Please design the underside of a swivel chair's leg. The leg's upper half is an arched steel pressing, open below, which twists too easily alone. Your part must close it and steady the castor's socket.

Measure radius from the column's axis and height from the floor. The upper half's lower edges follow (28, 130), (220, 130), (271, 102), (297, 68), then run level; the three corners are rounded by 90, 80 and 10 mm. Its walls are about 24 mm apart inside at the hub, 41 at radius 190 and 35 at radius 299. The hub is a 57 mm tube, from 115 to 169 high; a cap snaps into a groove round it, from 117 to 120 high, which must stay free of weld. The castor's socket is a vertical 15 mm tube at radius 299, starting 61 mm up and passing through your part to the upper half's back, where its top is welded before your part goes in.

One castor may carry 1,370 N, offset 18 mm in any direction. Indoor use; 100,000 a year.

The offset castor puts 1,370 N × 18 mm = 25 Nm of twist into the leg, so this piece has to make a closed tube with the upper half. I use 2 mm S355 sheet, blanked, pressed and trimmed. At 100,000 a year the press tools are worth having. It is welded in, then powder coated with the leg.

It follows the upper half's edge line, with its lower face about 0.5 mm inside the edges on the level run, and a 0.15 mm gap to each wall lets it drop in. Across its width it bulges 7.5 mm downward near the hub, turns 3 mm hollow at the knee and is flat across the toe. At the hub its lowest face is 123 mm up, which leaves 3 mm of tube above the cap's groove for the weld bead, so the bead may reach no more than 3 mm down the hub.

A 15.25 mm hole, drilled plumb at radius 299, drops over the castor's socket with 0.25 mm of play. The weld at the socket's top sets it upright; this part, welded round it lower down, steadies it. The hole crosses the bend into the level toe, so it is drilled after pressing, with the drill guided in a bush.

CAD program (FreeCAD, mm):

```python
"""Leg belly. Closes the leg to a tube, and steadies the castor's socket, whose hole crosses the bend into the level toe. It is trimmed square to fit between the leg's walls."""

from math import cos, radians, sin, tan
import FreeCAD as App
import Part
from FreeCAD import Vector

LEG_WALL, LEG_SKIRT, LEG_FLARE, BELLY_LIFT, SEAM_GAP = 2, 36, 5, 1.5, 0.15
LEG_CROWN = [(12, 162, 11, 15), (55, 160, 16, 17.5), (100, 157.5, 19, 18), (145, 154.5, 21.5, 17.5), (188, 150, 22, 16), (226, 142, 22, 15),
             (260, 128, 21.5, 15), (290, 106, 20.5, 15), (312, 79, 19.5, 15), (327, 48, 19, 15)]  # radius, height, half width, rise of the round back
LEG_EDGE = [(15, 130, 0), (220, 130, 90), (271, 102, 80), (297, 68, 10), (340, 68, 0)]  # back and belly of the tube are two pressings, welded along this line
BELLY_SAG = [(0, 7.5), (125, 7.5), (245, -3), (290, 0), (350, 0)]  # radius, sag: round at the hub, hollow at the knee, flat round the castor's socket
HUB_D = 57
CASTOR_R = 299
SOCKET_D = 15
SOCKET_PLAY = 0.25


def look_up(rows, at, column, ease=lambda part: part):
    """A column's value between two rows of a table."""
    a, b = next((a, b) for a, b in zip(rows, rows[1:]) if at <= b[0])
    return a[column] + (b[column] - a[column]) * ease((at - a[0]) / (b[0] - a[0]))


def square_to(point, along):
    """The placement of a section that stands square to the leg's run."""
    side = Vector(0, 1, 0)
    return App.Placement(point, App.Rotation(side, along.cross(side), along, "ZXY"))


def leg_form(inset):
    """The leg's arched back with deep skirts, as a solid."""
    points = [Vector(r, 0, z) for r, z, _, _ in LEG_CROWN]
    reach = [0.0]
    for a, b in zip(points, points[1:]):
        reach.append(reach[-1] + (b - a).Length)
    curve = Part.BSplineCurve()
    curve.interpolate(Points=points, Parameters=reach)
    crown = curve.toShape()
    sections = []
    for point, u, (_, _, wide, rise) in zip(points, reach, LEG_CROWN):
        along = crown.tangentAt(u)
        centre, across, up = Vector(0, -rise, 0), Vector(wide - inset, 0, 0), Vector(0, rise - inset, 0)
        if wide > rise:
            ellipse, turn = Part.Ellipse(centre + across, centre + up, centre), 0
        else:  # the long axis stands upright
            ellipse, turn = Part.Ellipse(centre + up, centre - across, centre), 90
        back = Part.ArcOfEllipse(ellipse, radians(LEG_FLARE - turn), radians(180 - LEG_FLARE - turn)).toShape()
        first, last = back.FirstParameter, back.LastParameter
        start, end = back.valueAt(first), back.valueAt(last)
        skirts = Part.makePolygon([
            end,
            end + back.tangentAt(last) * (LEG_SKIRT + inset),
            start - back.tangentAt(first) * (LEG_SKIRT + inset),
            start,
        ])
        section = Part.Wire([back] + skirts.Edges)
        section.Placement = square_to(point, along)
        sections.append(section)
    return Part.makeLoft(sections, True, False, False, 8)


def belly_edge():
    """The line of the weld, lifted and with its corners rounded."""
    corners = [Vector(r, 0, z + BELLY_LIFT) for r, z, _ in LEG_EDGE]
    edges, start = [], corners[0]
    for a, b, c, (_, _, radius) in zip(corners, corners[1:], corners[2:], LEG_EDGE[1:]):
        into, out = (b - a).normalize(), (c - b).normalize()
        half = into.getAngle(out) / 2
        cut_back = radius * tan(half)
        p, q = b - into * cut_back, b + out * cut_back
        middle = b + (out - into).normalize() * (radius / cos(half) - radius)
        edges += [Part.LineSegment(start, p).toShape(), Part.Arc(p, middle, q).toShape()]
        start = q
    edges.append(Part.LineSegment(start, corners[-1]).toShape())
    return edges


def follow(edges, part):
    """The point and the direction at a part of the length of a line of straights and arcs."""
    left = part * sum(edge.Length for edge in edges)
    i = 0
    while i < len(edges) - 1 and left > edges[i].Length:
        left -= edges[i].Length
        i += 1
    edge = edges[i]
    u = edge.FirstParameter + (edge.LastParameter - edge.FirstParameter) * left / edge.Length
    return edge.valueAt(u), edge.tangentAt(u)


def belly_form():
    """The leg's underside as pressed, before it is trimmed."""
    edge = belly_edge()
    sections = []
    for k in range(51):
        at, along = follow(edge, k / 50)
        wide, sag = look_up(LEG_CROWN, min(at.x, CASTOR_R), 2), look_up(BELLY_SAG, at.x, 1, lambda part: sin(radians(90 * part)) ** 2)
        curve = Part.BezierCurve()
        curve.setPoles([Vector(-1.4 * wide, sag, 0), Vector(0, -3 * sag, 0), Vector(1.4 * wide, sag, 0)])
        line = curve.toShape()
        start = line.valueAt(line.FirstParameter)
        across = Vector(0, 0, 1).cross(line.tangentAt(line.FirstParameter)) * (LEG_WALL / 2)
        pen = Part.Wire([Part.LineSegment(start + across, start - across).toShape()])
        strip = Part.Wire([line]).makePipeShell([pen], False, False).Faces[0]
        section = strip.OuterWire
        section.Placement = square_to(at, along)
        sections.append(section)
    return Part.makeLoft(sections, True, False, False, 8)


def upper_face(form):
    """The upper of its two broad faces."""
    broad = sorted(form.Faces, key=lambda face: face.Area)[-2:]
    return max(broad, key=lambda face: face.CenterOfMass.z)


pressed = belly_form()
outline = upper_face(pressed).common(leg_form(LEG_WALL + SEAM_GAP)).Faces[0]
outline = outline.translated(Vector(0, 0, LEG_WALL))

hub = Part.makeCylinder(HUB_D / 2, 400, Vector(0, 0, 200), Vector(0, 0, -1))  # drawn downwards, so that its seam faces away from the leg
socket = Part.makeCylinder((SOCKET_D + SOCKET_PLAY) / 2, 400, Vector(CASTOR_R, 0, -200))
belly = pressed.common(outline.extrude(Vector(0, 0, -4 * LEG_WALL))).cut(hub).cut(socket)

result = belly
Part.show(result)
```
